Half of a pool cleaner's rotating brush: a changeable scrubbing cover for a round core. Sizes in mm, from the brush's axis and, along it, from the machine's centre plane.

- The core is 41 across, from 5.5 to 127.3. Its 3.6 pegs reach at least radius 24.
- One line of pegs, at 14, 40, 66, 92 and 118, stands alternately 1 to either side of a straight line along the core, the first to the right as seen from the centre plane with the line on top. Pairs stand 9.2 to each side of that line, parallel to its pegs, at 27 and 79. Others stand 82 degrees round each way, square to these, at 10, 64 and 112, and opposite, at 10, 64 and 118.
- The pool floor lies 42.7 from the axis. Scrub it lightly; nothing may pass radius 50.
- It turns at 110 rpm either way; a jam puts 1.7 N m on it.
- An owner changes it with the core in place.
- Chlorinated water; 80,000 a year.

To be changed with the core in place, the sleeve must open along its length. I mould it round in soft TPE with an 8 mm seam. Five tabs, 15 mm wide, cross the seam from alternate edges, each with an eye and an ear to pull at.

The wall is 2.4 mm. The bore is slightly smaller than the core and the eyes are 3.3 mm on 3.6 mm pegs, so it sits taut. In a jam, 1.7 N m at radius 21.7 mm is 78 N, or about 4 N on each of the 18 pegs.

The blades stand in 18 rows, up to 36 mm long at 54 mm pitch, shifted from row to row along a wave: neighbouring gaps overlap and wind round the brush, but none runs straight round, so every strip of floor meets a blade. They taper from about 2.8 to 2.2 mm and bend as the mould's slides draw out.

Their radius is 43.2 mm, a bite of 0.5 mm. That is light, as asked, but leaves little to wear.

The part in CadQuery (millimetres):

```python
"""Blade sleeve."""

import math
import cadquery as cq

BRUSH_R, CORE_R, SLEEVE, BRUSH_X = 43.2, 20.5, 2.4, (5, 127)
BLADE_ROWS, BLADE_MARGIN, BLADE_THICK = 18, 14, (2.8, 2.2)  # the first and the last row stand at this angle from the seam; root and tip
BLADE_LONG, BLADE_PITCH, BLADE_START, BLADE_WAVE = 36, 54, 19, 22  # from row to row they shift along a wave
SEAM, SEAM_TABS, TAB_WIDE, TAB_EYE, TAB_EAR = 8, range(14, 119, 26), 15, 1, (2, 5)  # tabs cross the seam from each edge in turn; each has an eye off the middle, and an ear to pull at
SLEEVE_PEGS, SEAM_PEGS, SLEEVE_PEG_D = (10, 64, 112), (27, 79), 3.6  # the sleeve is buttoned on a row on each flank of the core, and on one beside each edge
BACK_PEGS = range(10, 119, BLADE_PITCH)  # and opposite the seam, between the blades


def polar(r, angle):
    return r * math.cos(math.radians(angle)), r * math.sin(math.radians(angle))


def row_angle(k):
    """Of a row of blades, from the seam; a half number lies between two rows."""
    return BLADE_MARGIN + k * (360 - 2 * BLADE_MARGIN) / (BLADE_ROWS - 1)


def seam_tabs():
    """Each tab's place, and the edge that it grows from."""
    return [(z, (-1) ** k) for k, z in enumerate(SEAM_TABS)]


def sleeve_pegs(d, past):
    """Those at the seam stand along x, and so lean toward it: a pull draws the sleeve down on them."""
    r = CORE_R + SLEEVE
    (_, beside), (flank, _) = polar(r, row_angle(0.5)), polar(r, row_angle(3.5))

    def pegs(plane, off, spots, way, proud):
        start, end = math.sqrt(CORE_R**2 - off**2) - 1.2, math.sqrt(r * r - off**2) + proud
        return cq.Workplane(plane).workplane(offset=way * start).pushPoints(spots).circle(d / 2).extrude(way * (end - start))

    return [
        pegs("YZ", TAB_EYE, [(edge * TAB_EYE, z) for z, edge in seam_tabs()], 1, 2.5 * past),
        pegs("YZ", beside, [(edge * beside, z) for z in SEAM_PEGS for edge in (1, -1)], 1, past),
        pegs("XZ", flank, [(flank, z) for z in SLEEVE_PEGS], 1, past),
        pegs("XZ", flank, [(flank, z) for z in SLEEVE_PEGS], -1, past),
        pegs("YZ", 0, [(0, z) for z in BACK_PEGS], -1, past),
    ]


def blade_rows():
    """Each row's angle, and the stretches that its blades take."""
    start, end = BRUSH_X
    for turn in map(row_angle, range(BLADE_ROWS)):
        first = BLADE_START - polar(BLADE_WAVE, turn)[1]
        spans = [(max(a := first + j * BLADE_PITCH, start), min(a + BLADE_LONG, end)) for j in range(-1, 4)]
        yield turn, [(a, b) for a, b in spans if b - a > 7]


def sleeve_blade(start, end):
    """It stands on +x."""
    root, (thick, thin) = CORE_R + SLEEVE - 0.6, BLADE_THICK
    wedge = (
        cq.Workplane("XY")
        .polyline([(root - 1, -thick / 2), (BRUSH_R + 1, -thin / 2), (BRUSH_R + 1, thin / 2), (root - 1, thick / 2)])
        .close()
        .extrude(140)
    )
    return (
        cq.Workplane("XZ")
        .polyline([(root, start), (BRUSH_R, start + 0.6), (BRUSH_R, end - 0.6), (root, end)])
        .close()
        .extrude(2, both=True)
        .edges("|Y and >X")
        .fillet(2)
        .intersect(wedge)
    )


top, half, (ear, high) = CORE_R + SLEEVE, TAB_WIDE / 2, TAB_EAR
sleeve = (
    cq.Workplane("XY", origin=(0, 0, BRUSH_X[0]))
    .circle(top)
    .circle(CORE_R - 0.04)  # buttoned, it is taut
    .extrude(BRUSH_X[1] - BRUSH_X[0])
)

seam = cq.Workplane("XY").box(top + 1 - 10, SEAM, 140, centered=(False, True, False)).translate((10, 0, 0))
for z, edge in seam_tabs():
    tab = (
        cq.Workplane("XY")
        .box(top + 1 - 10, 1.5 * SEAM - 0.8, TAB_WIDE, centered=(False, True, True))
        .edges("|X")
        .fillet(2.5)
        .translate((10, edge * (SEAM / 4 + 0.4), z))
    )
    seam = seam.cut(tab)
sleeve = sleeve.cut(seam)

for z, edge in seam_tabs():
    sleeve = sleeve.union(
        cq.Workplane("XY")
        .box(high + 2, 5.6, ear, centered=(False, True, False))
        .edges("|Z")
        .fillet(1.8)
        .translate((top - 2, edge * TAB_EYE, z - half + 2.5))
    )

blades = [
    sleeve_blade(*span).rotate((0, 0, 0), (0, 0, 1), turn).val()
    for turn, spans in blade_rows()
    for span in spans
]
sleeve = sleeve.union(cq.Workplane("XY").newObject(blades))

for pegs in sleeve_pegs(SLEEVE_PEG_D - 0.3, 1):  # eyes, tight on the pegs
    sleeve = sleeve.cut(pegs)

result = sleeve
```
